Two of these, set end to end with a metal ring between them, form the handle on a coffee maker's 8 mm steel post, so we need 100,000 a year. Each fills 66 mm of the post: its outer end meets a steel collar with a 15 mm bearing face or a cast boss 20.8 mm across, and its inner end meets the ring, 33 mm across, which centres it with a spigot 16.4 mm in diameter and 2 mm long. The stack is clamped with 3.1 kN for the product's life, a bare hand holds it while pouring, and a flask at 100 °C hangs 48.5 mm from the post's axis, so nothing should stand more than 18 mm from that axis.

The part must insulate and also carry 3.1 kN permanently near a hot flask. A thermoplastic would creep, so I use black phenolic, compression moulded.

The bore is a single taper, from 17 mm at the ring to 8.4 mm at the outer end. It draws off a core pin and leaves solid material where the collar bears: π × (7.5² − 4.2²) = 121 mm², or 26 MPa. At the spigot's tip the bore is still 16.74 mm, so the spigot centres the grip with 0.17 mm a side and never wedges.

Outside, the grip falls from 32.4 mm at the ring to about 20 mm at the outer end. It only ever narrows in that direction, so it leaves the mould without slides. The flare at the ring gives the hand a stop, and it stays inside the 18 mm limit. The same piece serves above and below the ring.

The model, in OpenSCAD:

```openscad
// Grip.

$fn = 96;

GRIP_L = 66;
GRIP_BORE = 17;
GRIP_OUTSIDE = [[16.2, 0], [16, 2.5, 3], [12.8, 13, 25], [12.1, 59, 1], [10.5, 59], [10.2, GRIP_L, 0.8]];
GRIP_INSIDE = [[4.2, GRIP_L], [GRIP_BORE / 2, 0]];  // one taper, so that collar and boss bear on solid wall

function point(c) = [c[0], c[1]];
function unit(v) = v / norm(v);

// Arc of radius r that rounds corner p between its neighbours a and b.
function fillet(a, p, b, r) =
    let (
        to_a = unit(a - p),
        to_b = unit(b - p),
        inward = unit(to_a + to_b),
        half = acos(to_a * to_b) / 2,
        centre = p + inward * r / sin(half),
        middle = atan2(-inward[1], -inward[0]),
        sweep = sign(to_b[0] * to_a[1] - to_b[1] * to_a[0]) * (180 - 2 * half),
        steps = ceil(abs(sweep) * $fn / 360)
    )
    [for (i = [0 : steps])
        let (angle = middle + sweep * (i / steps - 0.5))
        centre + r * [cos(angle), sin(angle)]];

// A profile through corners [u, v] or [u, v, radius].
module outline(corners) {
    n = len(corners);
    polygon([
        for (i = [0 : n - 1])
            let (c = corners[i])
            each len(c) == 3
                ? fillet(point(corners[(i + n - 1) % n]), point(c), point(corners[(i + 1) % n]), c[2])
                : [c]
    ]);
}

module grip() {
    rotate_extrude()
        outline(concat(GRIP_OUTSIDE, GRIP_INSIDE));
}

grip();
```
